We need the swinging arm of a knee linkage that raises the gate in a vacuum valve. Two arms work side by side, with the other links between them.

Take the pivot as the datum and the line to the knee as x. Four 12 mm pins pass through the arm: pivot (0, 0), drive (105.2, 24.3), stop (422, 0) and knee (464, 0). The pins do not turn in the arm.

Each arm takes half of the drive force, 5.6 kN, square to x at the drive pin if the gate jams. The stop pin sees about 0.6 kN between both arms. The arm swings from 72° below level to 2° above. The case wall is 23 mm behind the pivot and the ceiling 52.6 mm above it. The setting is high vacuum with a 150 °C bake. Yearly need: 100.

A jammed gate bends the arm most at the drive pin. The knee's reaction is 5.6 × 105.2 / 464 = 1.3 kN, and 359 mm away at the drive pin that makes about 450 N·m. So the arm is a plate that is deepest there: a triangle through pivot, drive pin and knee, with 20 mm of metal around it. At the drive pin it is 64 mm deep and 7.5 mm thick, and with the hole taken out the stress is about 106 MPa. Annealed 304 yields at about 205 MPa.

The 20 mm radius leaves 3 mm to the wall behind the pivot, and about 4 mm to the ceiling over the drive pin when the arm is up.

The outline is laser cut. The faces are ground to thickness, and the four 12 mm holes are drilled and reamed, because a cut edge is too rough for a pin fit.

The model, in build123d:

```python
"""Upper link."""

from math import cos, radians, sin
from build123d import *

PIN = 12
UPPER_T = 7.5
UPPER_L = 464
CRANK, CRANK_ANGLE, STOP_ARM = 108, 13, 42
UPPER_R = 20


def polar(start, length, angle):
    return start[0] + length * cos(radians(angle)), start[1] + length * sin(radians(angle))


UPPER_HOLES = [(0, 0), polar((0, 0), CRANK, CRANK_ANGLE), (UPPER_L, 0), (UPPER_L - STOP_ARM, 0)]

with BuildPart() as p:
    with BuildSketch():
        Polygon(*UPPER_HOLES[2::-1], align=None)
        offset(amount=UPPER_R)
    extrude(amount=UPPER_T / 2, both=True)
    with Locations(UPPER_HOLES):
        Hole(PIN / 2)

result = p.part
```
